At each of four points a drone's cargo cage hangs from a square rail, 20 x 20 mm, through this fitting. Take the rail's axis as datum. The cage's 20 mm round tube runs parallel to it, 52 mm straight below, with a 3.3 mm rivet hole on its lower inner diagonal. A 16 mm cross tube comes in level with the rail and at right angles, and ends 12 mm from the datum. The rail has vertical 3.4 mm holes 16.5 mm to either side of the fitting's middle. The pull reaches 160 N at full thrust. The fitting must slide on along both rail and tube. Outdoors; 160 a year.

Three members meet here in two directions and at two heights. Sintered PA12 makes that in one piece without a mould.

A square sleeve, 20.4 mm inside and 44 mm long, takes the rail and both its bolts. Below it a web 8 mm thick and 22 mm wide leads to a ring round the cage's tube. At 160 N over 176 mm² the web carries only 0.9 MPa; I keep the thickness for knocks and side loads. The ring's wall is 3.8 mm, with a flat spot for the rivet's head.

The cross tube is bonded 24 mm deep in a socket of 16.4 mm bore. Its floor is 12 mm from the datum, which leaves 1.8 mm of nylon between tube and rail. Chamfered mouths help all three to enter.

CAD program (build123d, mm):

```python
"""Hanger."""

from build123d import *

CLEAR = {3: 3.4, 4: 4.5, 5: 5.5}  # ISO 273, medium
RIVET_HOLE = 3.3
CAGE_HIGH = 302
TUBE_D = 20
BAR_D = 16
FITTING_WALL, FITTING_PLAY, FITTING_LEAD_IN = 3, 0.4, 1
RIVET_SEAT_R, RIVET_SEAT_D = 12.1, 7.5
TEE_FLOOR = 12
TEE_L = 36
RAIL_Z = 354
RAIL = 20
HANGER_L = 44
HANGER_RING_L = 22
HANGER_WEB = 8
HANGER_BOLT_X = 16.5
HANGER_WALL = 2.3
ON, UNDER = (Align.CENTER, Align.CENTER, Align.MIN), (Align.CENTER, Align.CENTER, Align.MAX)
FLIP = Rot(180, 0, 0)


def at(origin, z, x=None):
    return Plane(origin, x_dir=x, z_dir=z).location


def drilled(d, depth):
    Cylinder(d / 2, depth, align=UNDER, mode=Mode.SUBTRACT)


def mouth(d):
    """The lead-in of a sintered socket."""
    Cone(d / 2 - FITTING_LEAD_IN, d / 2 + FITTING_LEAD_IN, 2 * FITTING_LEAD_IN, align=UNDER, mode=Mode.SUBTRACT)


def rivet_seat():
    """A spot face and a hole in a fitting's ring, along z from the tube's axis."""
    with Locations((0, 0, RIVET_SEAT_R)):
        Cylinder(RIVET_SEAT_D / 2, FITTING_WALL, align=ON, mode=Mode.SUBTRACT)
        drilled(RIVET_HOLE, FITTING_WALL)


TUBE_BOSS_R, BAR_BOSS_R = TUBE_D / 2 + FITTING_WALL, BAR_D / 2 + FITTING_WALL
TEE_RIVET, CATCH_RIVET, UNDER_RIVET = [at((0, 0, 0), way) for way in ((-1, 1, 0), (-1, -1, 0), (1, 0, -1))]


def bar_socket(start, floor, end, d=BAR_D, boss_r=BAR_BOSS_R):
    """A socket along x for a tube's end."""
    with Locations(at((end, 0, 0), (1, 0, 0))):
        Cylinder(boss_r, end - start, align=UNDER)
        drilled(d + FITTING_PLAY, end - floor)
        mouth(d + FITTING_PLAY)


def ring_bore(axis, length):
    """The way through a fitting that slides along a 20 mm tube; axis stands at the middle of its length."""
    with Locations(axis):
        Cylinder((TUBE_D + FITTING_PLAY) / 2, length, mode=Mode.SUBTRACT)
    with Locations(*[axis * end * Pos(0, 0, length / 2) for end in (Location(), FLIP)]):
        mouth(TUBE_D + FITTING_PLAY)


HANGER_H = RAIL + FITTING_PLAY + 2 * HANGER_WALL

# The carrier rail runs along y here, and the cross tube along x.
drop = RAIL_Z - CAGE_HIGH
with BuildPart() as hanger:
    with BuildSketch(Plane.XZ):
        RectangleRounded(HANGER_H, HANGER_H, 3)
    extrude(amount=HANGER_L / 2, both=True)
    with BuildSketch(Plane.XZ):
        Rectangle(HANGER_WEB, drop, align=(Align.CENTER, Align.MAX))
        with Locations((0, -drop)):
            Circle(TUBE_BOSS_R + 1)
    extrude(amount=HANGER_RING_L / 2, both=True)
    bar_socket(0, TEE_FLOOR, TEE_L)
    with BuildSketch(Plane.XZ):
        RectangleRounded(RAIL + FITTING_PLAY, RAIL + FITTING_PLAY, 1)
    extrude(amount=HANGER_L / 2, both=True, mode=Mode.SUBTRACT)
    chamfer([e for face in faces().filter_by(Plane.XZ).filter_by(lambda f: abs(f.center().Y) > HANGER_L / 2 - 0.01) for e in face.inner_wires()[0].edges()], FITTING_LEAD_IN)
    ring_bore(at((0, 0, -drop), (0, 1, 0)), HANGER_RING_L)
    with Locations(Pos(0, 0, -drop) * UNDER_RIVET):
        rivet_seat()
    with Locations((0, -HANGER_BOLT_X), (0, HANGER_BOLT_X)):
        Hole(CLEAR[3] / 2)

result = hanger.part
```
